- Holds 12 L of crop spray on top of a drone, and must feed its pump while the aircraft banks.
- Datum: frame centre on the top plate's upper face; y to the rear, z up. The ground is at z = -483.
- Fixing: M5 screws from below at x = ±135, y = -40, 95 and 227. The tank's floor is held 4 mm over the plate.
- The frame below is 314 mm wide and ends at y = 325, with bevelled corners. Another tank ends at y = -85.
- Openings lead down through the frame; the tightest is 86 × 116 mm about (0, 10). Under it there is room from y = -50 to 75.
- The pump's inlet is at z = -312. A strainer takes 46 mm under the outlet.
- Filled from a bucket; the lid is 125 mm across.
- A level switch reports when it is nearly empty.
- Load: 118 N of liquid, three times that on landing.
- 200 a year.

A bank or a stop would uncover an outlet in a wide, flat floor. I draw the floor down into a sump, 80 × 110 mm at its top, which reaches z = -278. It holds nearly 2 L, so the outlet stays covered until the tank is almost dry. It tapers by a degree, which frees it from the mould and lets it drop through the frame.

The body is hollow, large and needed 200 times a year, so I rotomould it in HDPE, which stands the chemicals. Walls are 2.5 mm and the body's outward edges R12, so the powder flows round them. The hollow edges are R5 outside: at R1 the wall would come out thin there, and the full sump hangs on the one round its mouth. At the plate's upper face that radius adds only 0.1 mm a side, so the sump still clears the frame. In a 3 g landing the sump's foot sees 11 kPa, and its 95 mm wide side about 8 MPa, well under HDPE's yield.

Sloping facets stiffen the upper walls. A raised boss gives the filler neck a flat seat round a 90 mm hole. It is only 6 mm high, so its side leans by 30° to make room for the R5 at its foot. Holes for six threaded bosses are drilled in a jig after the tank has shrunk, so they match the frame. A mark is engraved at 12 L.

The model, in FreeCAD:

```python
"""Spray tank. Here z counts from the ground, so the brief's z = 0 is z = 483; x and y are the brief's."""

import math
import FreeCAD as App
import Part
from FreeCAD import Vector

FRAME_X = 157
TANK_BOLT_X = 135
TANK_BOLT_YS = (-227, -115, -40, 95, 227)
TANK_BOLTS = [(s * TANK_BOLT_X, y) for y in TANK_BOLT_YS for s in (-1, 1)]
TANK_Z, TANK_WALL, TANK_R = 487, 2.5, 12
SPRAY_TOP = 634
SPRAY_FACETS = [((0, 0, TANK_Z), 0, -90), ((0, 0, SPRAY_TOP), 0, 90), ((157, 0, 499), 0, 1), ((157, 0, 544), 0, 43), ((0, -82, 499), -90, 1), ((0, -82, 604), -90, 70),
                ((157, -82, 544), -35, 52), ((0, 322, 499), 90, 1), ((157, 263, 499), 34, 1), ((0, 322, 540), 90, 45), ((0, 150, SPRAY_TOP), 90, 68)]
SPRAY_NECK_Y = 72
SPRAY_BOSS = 640
SPRAY_BOSS_D = 118
HOLLOW_R = 5  # of the hollow edges, outside; over a sharper one the wall comes out thin
SUMP_X, SUMP_FROM, SUMP_TO, SUMP_Z, SUMP_RISE = 40, -45, 65, 205, 33
OUTLET_Y = -12
FITTING_HOLE = 12
LEVEL_AT = (10, 262)
TICK_L = 24
TICK_W = 1.5
TICK_DEPTH = 0.4
SPRAY_TICK_Z = 578.5  # 12 L
BOSS_HOLES = [(FITTING_HOLE, (x, y, TANK_Z), (0, 0, 1)) for x, y in TANK_BOLTS]
SPRAY_OPENINGS = [(90, (0, SPRAY_NECK_Y, SPRAY_BOSS), (0, 0, -1)), (22, (0, OUTLET_Y, SUMP_Z), (0, 0, 1)), (FITTING_HOLE, (SUMP_X, *LEVEL_AT), (-1, 0, 0)), *BOSS_HOLES[4:]]


def outline(points):
    """A face in the XZ plane through corners (x, z) or (x, z, radius)."""
    corners = [Vector(p[0], 0, p[1]) for p in points]
    starts, ends, arcs = [], [], []
    for i, p in enumerate(points):
        corner = corners[i]
        start = end = corner
        arc = None
        if len(p) == 3:
            radius = p[2]
            back = (corners[i - 1] - corner).normalize()
            ahead = (corners[(i + 1) % len(corners)] - corner).normalize()
            half = back.getAngle(ahead) / 2
            start = corner + back * (radius / math.tan(half))
            end = corner + ahead * (radius / math.tan(half))
            middle = corner + (back + ahead).normalize() * (radius / math.sin(half) - radius)
            arc = Part.Arc(start, middle, end).toShape()
        starts.append(start)
        ends.append(end)
        arcs.append(arc)
    edges = []
    for i in range(len(points)):
        if arcs[i]:
            edges.append(arcs[i])
        edges.append(Part.LineSegment(ends[i], starts[(i + 1) % len(points)]).toShape())
    return Part.Face(Part.Wire(edges))


def turned(profile):
    """Revolves corners (diameter, place along the axis[, radius])."""
    face = outline([(d / 2, z, *r) for d, z, *r in profile])
    return face.revolve(Vector(0, 0, 0), Vector(0, 0, 1), 360)


def faceted(facets, radius, inset):
    """The body that the facets bound, its edges rounded, taken inset inside them."""
    body = Part.makeBox(2000, 2000, 2000, Vector(-1000, -1000, -1000))
    for (x, y, z), heading, elevation in facets:
        for side in (1, -1) if x else (1,):
            turn = App.Rotation(heading if side == 1 else 180 - heading, -elevation, 0)
            normal = turn.multVec(Vector(1, 0, 0))
            behind = Part.makeBox(6000, 6000, 6000, Vector(-6000, -3000, -3000))
            behind.Placement = App.Placement(Vector(side * x, y, z) - normal * radius, turn)
            body = body.common(behind)
    rounded = body.Solids[0].makeOffsetShape(radius - inset, 1e-4, inter=True, join=0)
    return Part.Solid(rounded.Shells[0])


def blend(part, low, high, radius):
    """Fillets the edges that lie within a box."""
    box = App.BoundBox(*low, *high)
    return part.makeFillet(radius, [e for e in part.Edges if box.isInside(e.BoundBox)])


def sump(half, y0, y1, floor):
    """The facets of a well under a tank's floor, drafted by a degree."""
    return [((half, 0, TANK_Z), 0, -1), ((0, y0, TANK_Z), -90, -1), ((0, y1, TANK_Z), 90, -1), ((0, 0, floor), 0, -90), ((0, 0, TANK_Z + 40), 0, 90)]


def ticks(part, facets, xs, ys, heights):
    """Engraves level marks where the skin lies within xs and ys."""
    core = faceted(facets, TANK_R, TICK_DEPTH)
    for z in heights:
        mark = Part.makeBox(xs[1] - xs[0], ys[1] - ys[0], TICK_W, Vector(xs[0], ys[0], z - TICK_W / 2))
        part = part.cut(mark.cut(core))
    return part


SUMP_FACETS = sump(SUMP_X, SUMP_FROM, SUMP_TO, SUMP_Z) + [((0, SUMP_TO, SUMP_Z + SUMP_RISE), 90, -55)]


def spray_body(inset):
    """Outside of the spray tank, or its room."""
    body = faceted(SPRAY_FACETS, TANK_R, inset).fuse(faceted(SUMP_FACETS, TANK_R, inset))
    floor = TANK_Z + inset
    body = blend(body, (-70, -70, floor - 0.5), (70, 140, floor + 0.5), HOLLOW_R + inset)
    lean = math.tan(math.radians(30))  # the boss is low, and its side leans to make room for the radii
    top, foot, d = SPRAY_BOSS - inset, SPRAY_TOP - inset, SPRAY_BOSS_D - 2 * inset * lean
    foot_d, skirt_d = d + 2 * (top - foot) * lean, SPRAY_BOSS_D + 14
    boss = turned([(0, foot - 20), (skirt_d, foot - 20), (skirt_d, foot), (foot_d, foot, HOLLOW_R + inset), (d, top, 4 - inset), (0, top)])
    body = body.fuse(boss.translated(Vector(0, SPRAY_NECK_Y, 0))).removeSplitter()
    if not inset:
        body = ticks(body, SPRAY_FACETS, (0, FRAME_X), (SPRAY_NECK_Y - TICK_L, SPRAY_NECK_Y + TICK_L), [SPRAY_TICK_Z])
    return body


tank = spray_body(0).cut(spray_body(TANK_WALL))
for d, mouth, inward in SPRAY_OPENINGS:
    tank = tank.cut(Part.makeCylinder(d / 2, 10, Vector(*mouth), Vector(*inward)))

result = tank
Part.show(result)
```
